In a robot's wheel drive, 300 a year, the axle carries the output gear inside the gearbox and the wheel's hub outside; all positions are from the gearbox's joint plane. Two 6202 bearings (bore 15, abutment at least 19.2 across) lie from 37 to 26 mm inside and from 0 to 11 outside; between them sits a keyed gear of bore 17, from 14 inside to the plane, and outside follow a 15 mm bore seal sleeve from 11 to 21 and a keyed hub of the same bore from 21 to 53, held by an end washer and an M6 screw. The wheel's middle is 41 outside and its radius 95, and it brings 164 N upward, 98 N sideways at the floor and 10 N m of torque at up to 181 rpm.

Bending is worst at the outer bearing: 164 N x 35.5 mm plus 98 N x 95 mm makes 15 N m. On a 15 mm shaft that is 46 MPa, and the section weakened by the hub's key sees about the same. Heat-treated 42CrMo4 bar has ample margin.

The axle is turned, its two 5 mm keyseats are milled, and all seats are ground in one setting so that they run true to each other. A 21 mm collar, from 26 to 14 inside, is the shoulder for the inner bearing and for the gear.

The end screw clamps hub, sleeve, bearing and gear against this collar. For that, the gear's seat stops 0.5 short of the bearing and the axle ends at 52, 1 mm inside the hub's face. The gear's seat is 17.02 for a light press; the hub's is 14.98, so that the hub slides off for service.

The part in FreeCAD (millimetres):

```python
"""Axle."""

import FreeCAD as App
import Part
from FreeCAD import Vector

LEAD_IN = 0.5
PRESS, SLIP = 0.02, 0.02  # interference and clearance on a diameter
K6 = 0.006
CASE_ROOM = 26
AXLE_BEARING = (15, 35, 11, 21.4)
OUTPUT_W, OUTPUT_Z, GEAR_SEAT = 12, -14, 17
COLLAR_D = 21  # of the axle and of the output gear's boss: a 6202 abuts on 19.2 or more
KEY = 5
KEY_DEPTH = 3
GEAR_KEY_L = 10
HUB_KEY_L = 25
HUB_Z = 21
HUB_L = 32
AXLE_END = HUB_Z + HUB_L - 1  # short of the hub's face, so that the end screw clamps
GEAR_KEY_Z, HUB_KEY_Z = OUTPUT_Z + OUTPUT_W / 2, HUB_Z + HUB_L / 2 - 1


def turned(points):
    """A body of revolution about z, from its half section (radius, z)."""
    outline = [Vector(r, 0, z) for r, z in points]
    face = Part.Face(Part.makePolygon(outline + outline[:1]))
    return face.revolve(Vector(0, 0, 0), Vector(0, 0, 1), 360)


def stepped(start, steps):
    """The outline (radius, z) of a shaft from its steps (diameter, end), with a lead-in on each end and shoulder."""
    points, z = [], start
    for k, (d, end) in enumerate(steps):
        before, after = steps[k - 1][0] if k else 0, steps[k + 1][0] if k + 1 < len(steps) else 0
        points += [(d / 2 - LEAD_IN, z), (d / 2, z + LEAD_IN)] if d - before > 3 * LEAD_IN else [(d / 2, z)]
        points += [(d / 2, end - LEAD_IN), (d / 2 - LEAD_IN, end)] if d - after > 3 * LEAD_IN else [(d / 2, end)]
        z = end
    return points


AXLE_START = -CASE_ROOM - AXLE_BEARING[2]
AXLE_STEPS = ((AXLE_BEARING[0] + K6, -CASE_ROOM), (COLLAR_D, OUTPUT_Z), (GEAR_SEAT + PRESS, -LEAD_IN), (AXLE_BEARING[0] + K6, AXLE_BEARING[2]),
              (AXLE_BEARING[0] - SLIP, AXLE_END))
KEY_SEATS = ((GEAR_SEAT / 2 - KEY_DEPTH, GEAR_KEY_Z, GEAR_KEY_L), (AXLE_BEARING[0] / 2 - KEY_DEPTH, HUB_KEY_Z, HUB_KEY_L))  # floor, middle, length

axle = turned([(0, AXLE_START), *stepped(AXLE_START, AXLE_STEPS), (0, AXLE_END)])
for floor, z, length in KEY_SEATS:
    r = (KEY - PRESS) / 2  # P9
    low, high = z - length / 2 + r, z + length / 2 - r
    a, b = Vector(floor, -r, low), Vector(floor, r, low)
    c, d = Vector(floor, r, high), Vector(floor, -r, high)
    slot = Part.Wire([
        Part.Arc(a, Vector(floor, 0, low - r), b).toShape(),
        Part.LineSegment(b, c).toShape(),
        Part.Arc(c, Vector(floor, 0, high + r), d).toShape(),
        Part.LineSegment(d, a).toShape(),
    ])
    axle = axle.cut(Part.Face(slot).extrude(Vector(KEY, 0, 0)))
axle = axle.cut(Part.makeCylinder(6 / 2, 15, Vector(0, 0, AXLE_END), Vector(0, 0, -1)))

result = axle
Part.show(result)
```
